- Job: connect the metal mouth of a module cage to the panel it passes through, all round, so that noise at 5 GHz does not leak out.
- Datum: the mouth's front edge, y = 0; all sizes in mm.
- Cage outside: 14.5 x 9.45, corner radius 0.75, sheet 0.25. The floor's edge lies at y 0.15. A moving latch takes the middle 5.7 of the underside. An overlapping flap begins at y 10.5.
- Panel window: 15.9 x 10.85, centred on the cage, its edge from y 3.2 to 4.06, nickel-plated. It slides on from the front after this part is fitted.
- The module slides in on the cage floor and should be grounded there too.
- The panel should press each contact in by 0.1 to 0.5.
- Indoor server air, up to 35 °C.
- Quantity: 400,000 a year.

The gap to bridge is 0.7 mm on every side. A comb of phosphor bronze in spring temper, 0.05 mm thick, is blanked, formed and wrapped into a collar, then nickel-plated to match the panel. Its band ends at y 1.4 and is spot-welded to the cage.

Fifteen arched fingers run back from the band: five above, three on each side and two on each side of the latch. Slits of 0.25 mm let each find its own height. The crest lies at y 3.85, within the panel's thickness, and the ramp ahead of it lets the panel slide on. Fingers are formed 0.35 mm higher than the window allows, inside the 0.1 to 0.5 range. Their tips end at y 9, short of the flap, and rest on the cage, where they slide as the arch flattens.

Eight narrow clips hook round the floor's edge and stand about 0.15 mm above it, so they wipe the module.

The part in FreeCAD (millimetres):

```python
"""Grounding spring, drawn with its fingers as the panel's window presses them, 0.7 off the cage; they are formed 0.35 higher, with their crests 1.05 off it."""

import FreeCAD as App
import Part
from FreeCAD import Vector

CAGE_W = 14
CAGE_H = 8.95
CAGE_T = 0.25
CAGE_R = 0.5
SLIT = 0.3
LATCH_W = 5.1
STRIP_X = LATCH_W / 2 + SLIT
FLAT_X = CAGE_W / 2 - CAGE_R
FLAT_Z = CAGE_H - CAGE_R
COLLAR_T, COLLAR_BAND, FINGER_GAP, FINGER_R, FINGER_RISE = 0.05, 1.4, 0.25, 1.5, 0.7
FINGER_LINE = [(1, COLLAR_T / 2), (1.6, COLLAR_T / 2), (3.7, FINGER_RISE + COLLAR_T / 2), (9, COLLAR_T / 2)]  # along the cage, off its wall; the tip slides on it
FINGERS_TOP, FINGERS_SIDE = 5, 3
FINGERS_UNDER = 2
CLIPS, CLIP_R, CLIP_GAP = 4, 0.1, 0.1  # each side of the latch they hook round the floor's edge and wipe the module
CLIP_LINE = [(1, COLLAR_T / 2), (COLLAR_T / 2, COLLAR_T / 2), (COLLAR_T / 2, -CAGE_T - COLLAR_T / 2), (1.6, -CAGE_T - 0.12)]
COLLAR_Y = CLIP_R + COLLAR_T  # band and floor stand back by the clips' bend


def bent(line, thickness, radius):
    """The section of a bent strip, from its middle line and its inner radius."""
    points = [Vector(*point) for point in line]
    ways = [(b - a).normalize() for a, b in zip(points, points[1:])]
    normals = [Vector(-way.y, way.x, 0) for way in ways]

    def edge(off):
        """One side of the strip: its start, three points for each bend, its end."""
        side = [points[0] + normals[0] * off]
        for i, corner in enumerate(points[1:-1]):
            n0, n1 = normals[i], normals[i + 1]
            bend = radius + thickness / 2
            if ways[i].cross(ways[i + 1]).z < 0:
                bend = -bend
            centre = corner + (n0 + n1) * (bend / (1 + n0.dot(n1)))
            side += [centre - n * (bend - off) for n in (n0, (n0 + n1).normalize(), n1)]
        side.append(points[-1] + normals[-1] * off)
        return side

    left, right = edge(thickness / 2), edge(-thickness / 2)
    outline = []
    last = right[0]
    for side in (left, right[::-1]):
        outline.append(Part.LineSegment(last, side[0]).toShape())
        last = side[0]
        for start, mid, end in zip(side[1::3], side[2::3], side[3::3]):
            outline.append(Part.LineSegment(last, start).toShape())
            outline.append(Part.Arc(start, mid, end).toShape())
            last = end
        outline.append(Part.LineSegment(last, side[-1]).toShape())
        last = side[-1]
    return Part.Face(Part.Wire(outline))


def fingers(span, count, gap):
    """Pitch and width of the fingers on one flat of the collar."""
    pitch = (span + gap) / count
    return pitch, pitch - gap


out = CAGE_T + COLLAR_T / 2
x, top = CAGE_W / 2 + out, CAGE_H + out
finger, clip = bent(FINGER_LINE, COLLAR_T, FINGER_R), bent(CLIP_LINE, COLLAR_T, CLIP_R)
flats = [  # the middle of each flat, its outward direction, its width, and the section, count and gap of its strips
    ((0, 0, CAGE_H + CAGE_T), (0, 0, 1), 2 * FLAT_X, finger, FINGERS_TOP, FINGER_GAP),
    *[((side * (CAGE_W / 2 + CAGE_T), 0, CAGE_H / 2), (side, 0, 0), FLAT_Z - CAGE_R, finger, FINGERS_SIDE, FINGER_GAP) for side in (-1, 1)],
    *[((side * (FLAT_X + STRIP_X) / 2, 0, -CAGE_T), (0, 0, -1), FLAT_X - STRIP_X, *strips) for side in (-1, 1)
      for strips in ((finger, FINGERS_UNDER, FINGER_GAP), (clip, CLIPS, CLIP_GAP))]]

collar = bent([(-STRIP_X, -out), (-x, -out), (-x, top), (x, top), (x, -out), (STRIP_X, -out)], COLLAR_T, CAGE_R + CAGE_T)
collar = collar.extrude(Vector(0, 0, -(COLLAR_BAND - COLLAR_Y)))
collar.Placement = App.Placement(Vector(0, COLLAR_Y, 0), App.Rotation(Vector(1, 0, 0), 90))

strips = []
for middle, outward, span, section, count, gap in flats:
    pitch, width = fingers(span, count, gap)
    along, outward = Vector(0, 1, 0), Vector(*outward)
    across = along.cross(outward)
    turn = App.Rotation(along, outward, across, "XYZ")
    for k in range(count):
        strip = section.extrude(Vector(0, 0, width))
        strip.Placement = App.Placement(Vector(*middle) + across * (k * pitch - span / 2), turn)
        strips.append(strip)

result = collar.multiFuse(strips).removeSplitter()
Part.show(result)
```
